Between a driven flange and the bracket plate that it turns, we need an adapter. Their screw patterns differ, and the plate must come off without opening the flange joint.

Angles count from the flange's 6 mm pin, which stands out 7.5 mm on a 100 mm circle. On that circle are six M8 threads, 12 mm deep, at 30°, 90° and so on; in the centre is a 60 mm recess, 7 mm deep, where screw heads leave 3 mm free. Round the recess an O-ring of 66 × 2 mm lies in the flange's face; the adapter must press on it and close the recess against rain. The plate is 12 mm thick and has a 20 mm bore. Its six countersunk M6 holes lie at radius 66, at ±30°, ±73° and ±123°. Round the bore its outer face is sunk by 1 mm, and nothing may stand out of it.

A fixed ring, up to 75 mm in radius, lies 1 mm behind the flange's face. Worst load, wind included: about 90 N m of bending, and 90 N m of torque against a stop. Outdoors. We need 120 a year.

The two patterns sit on different radii, 50 and 66 mm, so one plain disc can hold both. It is 144 mm across and 8 mm thick, turned from 6061.

Six countersunk M8 screws fix it to the flange. Their heads lie flush under the bracket plate, with 12 mm of an M8 × 20 in the thread. The M6 holes are threaded right through: an M6 × 20 uses 12 mm in the plate and 8 mm here, and ends level with the disc, short of the fixed ring. Bending loads an M8 with about 2 × 90/(6 × 0.05) = 0.6 kN.

A boss of 59.96 mm, 2.5 mm high, centres the disc in the flange. On the other side a nose of 19.96 mm enters the plate's bore, so the heavy bracket hangs on it while its screws go in. At 11 mm long it ends level with the sunk face. The nose has an 8 mm bore, which stops at the disc, so the disc's middle stays closed over the O-ring. The pin passes a 6.1 mm hole.

CAD program (CadQuery, mm):

```python
"""Arm spacer.

The flange's face lies at z = -24.5, with its pin on +x; the bracket plate lies toward -z.
CHEEK stands for the bracket plate, whose own screw angles put the pin at 90 degrees.
"""

import math

import cadquery as cq

CLEAR = {2: 2.4, 3: 3.4, 4: 4.5, 5: 5.5, 6: 6.6, 8: 9}
SUNK_HEAD = 2.24  # diameters across a head of ISO 10642
PLAY = 0.02
LEAD = 0.5
FLANGE_Z = (-24.5, -12.5)
FLANGE_PILOT_R = 30
FLANGE_BOLT_R, FLANGE_DOWEL_D = 50, 6
SPACER_R, SPACER_T, SPACER_NOSE_R = 72, 8, 10
PLATE_T = 12
CHEEK_SCREW_R, CHEEK_SCREW_A = 66, (-33, 17, 60, 120, 163, 213)


def around(r, angles):
    """Places on a circle."""
    return [(r * math.cos(math.radians(a)), r * math.sin(math.radians(a))) for a in angles]


face, pilot = FLANGE_Z[0], FLANGE_PILOT_R - PLAY
back, nose = face - SPACER_T, SPACER_NOSE_R - PLAY
top = cq.Workplane("XY", origin=(0, 0, face))
underside = cq.Workplane(cq.Plane(origin=(0, 0, back), xDir=(1, 0, 0), normal=(0, 0, -1)))

# disc, pilot and bored nose
spacer = (
    cq.Workplane("XY", origin=(0, 0, back))
    .circle(SPACER_R)
    .extrude(SPACER_T)
    .edges("%CIRCLE")
    .chamfer(LEAD)
    .copyWorkplane(top)
    .circle(pilot)
    .extrude(2.5)
    .faces(">Z")
    .edges()
    .chamfer(LEAD)
    .copyWorkplane(underside)
    .circle(nose)
    .extrude(PLATE_T - 1)
    .faces("<Z")
    .edges()
    .chamfer(1)
    .faces("<Z")
    .workplane(origin=(0, 0, 0))
    .hole(8, PLATE_T - 1)
)

# flange bolts, bracket screws and dowel
spacer = (
    spacer.copyWorkplane(underside)
    .polarArray(FLANGE_BOLT_R, 30, 360, 6)
    .cskHole(CLEAR[8], SUNK_HEAD * 8, 90)
    .copyWorkplane(top)
    .pushPoints(around(CHEEK_SCREW_R, [a - 90 for a in CHEEK_SCREW_A]))
    .hole(6, SPACER_T)
    .copyWorkplane(top)
    .pushPoints([(FLANGE_BOLT_R, 0)])
    .hole(FLANGE_DOWEL_D + 0.1, SPACER_T)
)

result = spacer
```
